- Holds the motor of a robot's reach drive, and lets its belt be tightened.
- Datum: the driven screw's axis; "near" is one side of it.
- A 38 mm thick cross beam lies behind. Its lower edge is 116 mm below the axis, and its front face is flush with the motor plate's.
- Motor axis: 69.5 mm to the near side and 191 mm below, 203 mm from the screw. It must shift 6 mm either way along the line between the two.
- The motor's plate bears from behind, with four M10 threads 92 mm left and right of the motor axis and 24 mm above and below it.
- The motor's pulley, 62 mm over its flanges, passes through from behind.
- In service the motor, 130 mm square, goes in and out under the part. The front edge of the floor plate there is 363 mm below the axis and 85 mm behind the beam's front face.
- Motor 11 kg; belt pull up to 730 N.
- 150 a year.

The motor needs a flat face that hangs below the beam, with room to slide along its belt. A laser-cut S235 plate does both. It is 250 × 163 mm and 12.7 mm thick, stiff enough for an 11 kg motor that hangs out behind it.

Its top is 80 mm below the screw axis, so it overlaps the beam by 36 mm, and is welded there. Its foot is 243 mm below the axis, which leaves the motor a gap of 147 mm, measured aslant to the floor plate's edge.

The four slots are 12 mm wide and allow 6 mm of travel either way. They lie along the line from screw to motor, so the whole travel goes into tightening the belt, and the plate's flat face keeps the motor square to it. The M10 screws go in from the front, where a technician can reach them.

The 80 mm hole lets the motor go in with its pulley already fitted. With the motor fully shifted, 3 mm remain between pulley flange and hole.

CAD program (build123d, mm):

```python
"""Front wall. x runs to the far side and y up, from a point 740 below the screw's axis; z = 0 is the face that lies on the beam. It hangs from the thrust beam, and the reach motor's clamp screws come through its slots from outside."""

import math
from build123d import *

PLATE_13 = 12.7
PLATE_19 = 19.05
PLATE_50 = 50.8
PLATFORM_Z = 358
FLOOR_Z = PLATFORM_Z + PLATE_19
FRONT_WALL_X = 369.7
FRONT_WALL_Y, FRONT_WALL_Z = (-200, 50), (497, 660)  # in service the reach motor goes in and out under it
HTD_8M = dict(pitch=8, width=20, face=24, hub=12, back=1.55, land=0.69, depth=3.2, root=2.8, tip=1.5, screw=6)
HTD_5M = dict(pitch=5, width=15, face=17, hub=8, back=1.15, land=0.57, depth=2, root=1.6, tip=0.9, screw=5)
BELTS = {"Swivel": (HTD_8M, 22, 48, 90), "Reach": (HTD_8M, 22, 36, 80), "Lift": (HTD_8M, 22, 36, 93), "Pitch": (HTD_5M, 36, 50, 126)}  # teeth of motor pulley, driven pulley and belt
SWIVEL_MOTOR_ANGLE, REACH_MOTOR_ANGLE, LIFT_MOTOR_ANGLE = 22, 160, 49  # where each motor lies from its driven shaft
MOTOR_SLOTS = (92, 24)
SLOT_PLAY = 6
POST_H = 68
POST_TOP = FLOOR_Z + POST_H
REACH_SCREW_Z = 740
LIFT_SCREW_X = -372
CUT = Mode.SUBTRACT
SLOT_W = {6: 7, 10: 12}  # ISO 273, coarse


def polar(radius, angle, centre=(0, 0)):
    return centre[0] + radius * math.cos(math.radians(angle)), centre[1] + radius * math.sin(math.radians(angle))


def grid(xs, ys):
    return [(x, y) for x in xs for y in ys]


def both(size, middle=0):
    return middle - size, middle + size


def outline(corners):
    """A face through corners (x, y), or (x, y, radius) where they are rounded."""
    edges, ends = [], []
    for before, here, after in zip(corners[-1:] + corners[:-1], corners, corners[1:] + corners[:1]):
        p, radius = Vector(*here[:2]), here[2] if here[2:] else 0
        a, b = (Vector(*before[:2]) - p).normalized(), (Vector(*after[:2]) - p).normalized()
        half = math.radians(a.get_angle(b)) / 2
        run = radius / math.tan(half)
        ends.append((p + a * run, p + (a + b).normalized() * (radius / math.sin(half) - radius), p + b * run) if radius else (p, None, p))
    for (start, middle, end), following in zip(ends, ends[1:] + ends[:1]):
        if middle is not None:
            edges.append(Edge.make_three_point_arc(start, middle, end))
        if (following[0] - end).length > 1e-6:
            edges.append(Edge.make_line(end, following[0]))
    face = Face(Wire(edges))
    return face if face.normal_at().Z > 0 else -face


def hull(*circles):
    """The face that a band makes round circles (x, y, radius), counter-clockwise."""
    runs = []
    for (x0, y0, r0), (x1, y1, r1) in zip(circles, circles[1:] + circles[:1]):
        way = math.degrees(math.atan2(y1 - y0, x1 - x0) - math.acos((r0 - r1) / math.hypot(x1 - x0, y1 - y0)))
        runs.append((way, polar(r0, way, (x0, y0)), polar(r1, way, (x1, y1))))
    edges = []
    for (x, y, r), before, after in zip(circles, runs[-1:] + runs[:-1], runs):
        edges.append(Edge.make_three_point_arc(before[2], polar(r, before[0] + (after[0] - before[0]) % 360 / 2, (x, y)), after[1]))
        edges.append(Edge.make_line(after[1], after[2]))
    return Face(Wire(edges))


def prism(face, start, end, plane=Plane.XY):
    return Solid.extrude(plane.offset(start) * face, plane.z_dir * (end - start))


def rod(diameter, start, end, plane=Plane.XY, at=(0, 0)):
    return Solid.make_cylinder(diameter / 2, abs(end - start), Plane(plane.from_local_coords((*at, min(start, end))), plane.x_dir, plane.z_dir))


def pattern(shape, spots, plane):
    return [plane * Pos(*spot) * shape for spot in spots]


def holes(diameter, depth, spots, plane=Plane.XY):
    """Plain holes that go into the plane, against its normal."""
    return pattern(rod(diameter, -depth, 0), spots, plane)


def top(height):
    return Plane.XY.offset(height)


def pitch_radius(form, teeth):
    return form["pitch"] * teeth / (2 * math.pi)


def belt_run(name):
    """The distance between the shafts at which the belt is tight, and the slope of its runs."""
    form, small, large, teeth = BELTS[name]
    r1, r2, centres = pitch_radius(form, small), pitch_radius(form, large), 200
    for _ in range(20):
        slope = math.asin((r1 - r2) / centres)
        centres = (form["pitch"] * teeth - r1 * (math.pi + 2 * slope) - r2 * (math.pi - 2 * slope)) / (2 * math.cos(slope))
    return centres, slope


def flat(corners, thickness, *cuts):
    """A plate cut to an outline, lying on z = 0, less its holes."""
    with BuildPart() as plate:
        with BuildSketch():
            add(outline(corners) if isinstance(corners, list) else corners)
        extrude(amount=thickness)
        for cut in cuts:
            add(cut, mode=CUT)
    return plate.part


def through(diameter, spots):
    return holes(diameter, 2 * PLATE_50, spots, top(1.5 * PLATE_50))


def slots(size, spots, angle=0):
    r = SLOT_W[size] / 2
    return [prism(hull((*polar(-SLOT_PLAY, angle, spot), r), (*polar(SLOT_PLAY, angle, spot), r)), -1, PLATE_50) for spot in spots]


def seen(place, spots):
    """Where the spots of a placed face lie in the product."""
    return [(place * Pos(*spot)).position for spot in spots]


DRIVE_FACES = {"Swivel": Location(Plane((0, 0, POST_TOP), (1, 0, 0), (0, 0, -1))),
               "Reach": Location(Plane((FRONT_WALL_X, 0, REACH_SCREW_Z), (0, 0, 1), (1, 0, 0))),
               "Lift": Location(Plane((LIFT_SCREW_X, 0, POST_TOP), (1, 0, 0), (0, 0, -1)))}
MOTOR_ANGLES = {"Swivel": -SWIVEL_MOTOR_ANGLE, "Reach": REACH_MOTOR_ANGLE, "Lift": LIFT_MOTOR_ANGLE}
REACH_MOTOR_TURN = 90
MOTOR_FACES = {name: face * Pos(*polar(belt_run(name)[0], MOTOR_ANGLES[name])) * Rot(0, 0, REACH_MOTOR_TURN * (name == "Reach")) for name, face in DRIVE_FACES.items()}
PLATE_WAYS = {"Swivel": -1, "Reach": 1, "Lift": 1}  # the swivel motor's plate lies crosswise
MOTOR_CLAMPS = {name: grid(*map(both, MOTOR_SLOTS[::order])) for name, order in PLATE_WAYS.items()}


def elevation(place, spots):
    return [(p.Y, p.Z) for p in seen(place, spots)]


(near, far), (foot, crest), face = FRONT_WALL_Y, FRONT_WALL_Z, MOTOR_FACES["Reach"]

result = flat([(near, foot, 10), (far, foot, 10), (far, crest), (near, crest)], PLATE_13, through(80, elevation(face, [(0, 0)])), slots(10, elevation(face, MOTOR_CLAMPS["Reach"]), 90 + REACH_MOTOR_ANGLE))
```
